A small robot car needs its top plate. It carries the electronics, and learners lift the cells out through it by hand. Origin at plate centre, nose toward -Y, mm.

- M3 pillars at (±51, ±100).
- Controller, M2.5: (-24.1, 20.3), (24.1, 19.1), (-19.1, -31.7), (8.9, -31.7).
- Below: a cell holder, 61 wide and 77 long, centred at (0, 85.5), with three cells side by side.
- Battery lead, already in its plug: two 1.4 wires rising at (-4, 42.5).
- Motor leads with 7.3 x 5 plugs pass at (±48.5, 0); infrared leads with 9.8 x 5 plugs at (±22.3, -57.5).
- Display plate tabs, 6 x 5, rise at (±11.75, -115).
- Adhesive pads: 22 x 12 at (-5.3, -95); 12 x 22 at (±36, -105.5).
- Tyres beyond x = ±54.5 for y = ±25 to ±90.

A 3 N payload rests over the cells, on a separate lid 90 wide that lies on this plate and is screwed down at the rear pillars. The wiring below must stay visible. 1,000 a year, without moulds.

Seeing the wiring calls for a clear sheet, and 1,000 a year without moulds calls for laser cutting: 3 mm acrylic.

The cells decide the shape. A bay 64 mm wide starts at the holder's front edge and runs out through the tail, which leaves two arms. Fingers need room beside the outer cells, so a 22 mm circle bites into each arm. That leaves necks 10 mm wide. With 3 N over them, between pillars 200 mm apart, the necks share 2.8 N x 14.5 mm = 40 N mm, or 40 / (2 x 10 x 3² / 6) = 1.3 MPa. They are safe in use, but the loose plate needs care.

The battery lead can't be threaded, so its 5 mm notch opens into the bay and the wires are laid in sideways. The motor leads get slots of 5.5 x 15 mm, and the infrared leads cross-shaped windows 21 mm long; their plugs pass through both.

The waist is 103 mm wide and stays 3 mm off the tyres.

The model, in CadQuery:

```python
"""Upper deck."""

import math
import cadquery as cq

SHEET = 3
WHEELBASE = 115
AXLE_Y = WHEELBASE / 2
TAPPED_SHEET = 5  # the display plate, which has M2 threads
M2_5_HOLE = 2.9
M3_HOLE = 3.4
SLOT_PLAY = 0.3  # of a tab in its slot
GEARBOX_X = 31  # inner face, from the car's middle: the cell holder lies between the rear two
GEARBOX_T = 18.8
BOLT_X = 20.5
BOLT_Y = AXLE_Y - BOLT_X
STEM_W = 12
MOTOR_PLATE_X = (GEARBOX_X - SHEET, GEARBOX_X + GEARBOX_T)
NOSE_Y, NOSE_R, NOSE_BLEND_X = 127, 200, 50
WAIST_X, SIDE_TAB_X, SIDE_TAB_W = 51.5, 76, 35
BUMPER_Y, TIP_X, TIP_Y = 94, 75, 98
BUMPER_SLOT_W, BUMPER_SLOT_L, BUMPER_SLOT_Y = 4, 64, 115
WING_SLOT = ((38.5, 113.5), (62, 101.5))
WINDOW_X, WINDOW_LONG, WINDOW_SHORT = 22.3, (7.5, 21), (15, 7)
LADDER, LADDER_X, LADDER_PITCH = (5, 9), 17, 8
NOSE_LADDER = (-94, 3)
WIRE_SLOT, WIRE_SLOT_X = (5.5, 15), 48.5  # a two-way plug passes
MIDDLE_SLOT, MIDDLE_SLOT_X = (4.5, 9), 21.7
CORNER_PILLAR = (51, 100)
SPARE_PILLAR = (59, 0)  # the side tabs have holes for a fifth and sixth pillar, which this car does without
QUARTER_HOLES = [CORNER_PILLAR, (54, 115), (62.5, 108.5), (70, 5), (11, AXLE_Y), (7.3, 122.5)]
SIDE_HOLES = [SPARE_PILLAR, (45.5, -85), (45.5, -91), (45.5, -12), (33.5, -AXLE_Y)]
CENTRE_HOLES = [-76, -AXLE_Y, -3, 4.5, 26.5, 33, AXLE_Y]
OLED_HOLES = 23.5
DISPLAY_TAB_W = 6
HEADER_X = 24.13
UNO_HOLES = [(-HEADER_X, 20.3), (HEADER_X, 19.1), (-19.1, -31.7), (8.9, -31.7)]
HOLDER_L = 77
HOLDER_W = 61
HOLDER_Y = 85.5
BAY_W, BAY_Y, BAY_R, FINGER_D = 64, HOLDER_Y - HOLDER_L / 2, 3, 22
LEAD_NOTCH_X, LEAD_NOTCH_Y, LEAD_NOTCH_W = -4, 42.5, 5


def row(count, pitch, y=0):
    return [((k - (count - 1) / 2) * pitch, y) for k in range(count)]


def both_sides(points):
    return [(side * x, y) for x, y in points for side in (1, -1)]


def quartered(points):
    return both_sides([(x, end * y) for x, y in points for end in (1, -1)])


def nose_point(angle):
    return (NOSE_R * math.sin(angle), NOSE_Y - NOSE_R * (1 - math.cos(angle)))


def deck_outline():
    blend = math.asin(NOSE_BLEND_X / NOSE_R)
    corners = [(SIDE_TAB_X, SIDE_TAB_W / 2), (WAIST_X, SIDE_TAB_W / 2), (WAIST_X, BUMPER_Y), (TIP_X, BUMPER_Y), (TIP_X, TIP_Y)]
    (x1, y1), (x2, y2) = WING_SLOT
    quarter = (
        cq.Workplane("XY")
        .moveTo(0, 0)
        .lineTo(0, NOSE_Y)
        .threePointArc(nose_point(blend / 2), nose_point(blend))
        .tangentArcPoint(corners[-1], relative=False)
        .lineTo(*corners[3])
        .lineTo(*corners[2])
        .lineTo(*corners[1])
        .lineTo(*corners[0])
        .lineTo(SIDE_TAB_X, 0)
        .close()
        .extrude(SHEET)
        .edges("|Z")
        .edges(cq.selectors.BoxSelector((WAIST_X - 1, 1, -1), (SIDE_TAB_X + 1, TIP_Y + 1, SHEET + 1)))
        .fillet(1)
    )
    wing_slot = (
        cq.Workplane("XY")
        .pushPoints([((x1 + x2) / 2, (y1 + y2) / 2)])
        .slot2D(math.hypot(x2 - x1, y2 - y1) + BUMPER_SLOT_W, BUMPER_SLOT_W, math.degrees(math.atan2(y2 - y1, x2 - x1)))
        .extrude(SHEET)
    )
    return quarter.cut(wing_slot).mirror("YZ", union=True).mirror("XZ", union=True)


def ladder(y, count):
    return both_sides([(LADDER_X + k * LADDER_PITCH, y) for k in range(count)])


def deck_plate():
    """The outline and the pattern that both decks share."""
    windows = both_sides([(WINDOW_X, -AXLE_Y)])
    return (
        cq.Workplane("XY")
        .add(deck_outline().val())
        # windows for speed discs; here the infrared leads use them
        .pushPoints(windows).rect(*WINDOW_LONG).cutBlind(SHEET)
        .pushPoints(windows).rect(*WINDOW_SHORT).cutBlind(SHEET)
        # slots and edge notches for the lower deck's motor plates, which end below this deck; here they stay empty
        .pushPoints(quartered([(x + SHEET / 2, BOLT_Y) for x in MOTOR_PLATE_X]))
        .rect(SHEET + SLOT_PLAY, STEM_W + SLOT_PLAY)
        .cutBlind(SHEET)
        .pushPoints([(0, -BUMPER_SLOT_Y)]).slot2D(BUMPER_SLOT_L, BUMPER_SLOT_W).cutBlind(SHEET)
        # seats for the display plate's tabs
        .pushPoints(row(2, OLED_HOLES, -BUMPER_SLOT_Y))
        .rect(DISPLAY_TAB_W + SLOT_PLAY, TAPPED_SHEET + SLOT_PLAY)
        .cutBlind(SHEET)
        .pushPoints(ladder(*NOSE_LADDER)).rect(*LADDER).cutBlind(SHEET)
        .pushPoints(both_sides([(WIRE_SLOT_X, 0)])).rect(*WIRE_SLOT).cutBlind(SHEET)
        .pushPoints(both_sides([(MIDDLE_SLOT_X, 0)])).rect(*MIDDLE_SLOT).cutBlind(SHEET)
        .pushPoints(quartered(QUARTER_HOLES) + both_sides(SIDE_HOLES) + [(0, y) for y in CENTRE_HOLES])
        .circle(M3_HOLE / 2)
        .cutBlind(SHEET)
    )


# the bay is open to the tail
bay = (
    cq.Workplane("XY")
    .box(BAY_W, 2 * (NOSE_Y - BAY_Y), SHEET, centered=(True, True, False))
    .edges("|Z")
    .fillet(BAY_R)
    .translate((0, NOSE_Y, 0))
)

deck = (
    deck_plate()
    .pushPoints(UNO_HOLES).circle(M2_5_HOLE / 2).cutBlind(SHEET)
    .cut(bay)
    # a finger gets beside each outer cell
    .pushPoints(row(2, HOLDER_W, HOLDER_Y)).circle(FINGER_D / 2).cutBlind(SHEET)
    # the battery's lead is laid in from the bay
    .pushPoints([(LEAD_NOTCH_X, BAY_Y)])
    .slot2D(2 * (BAY_Y - LEAD_NOTCH_Y) + LEAD_NOTCH_W, LEAD_NOTCH_W, 90)
    .cutBlind(SHEET)
)

result = deck
```
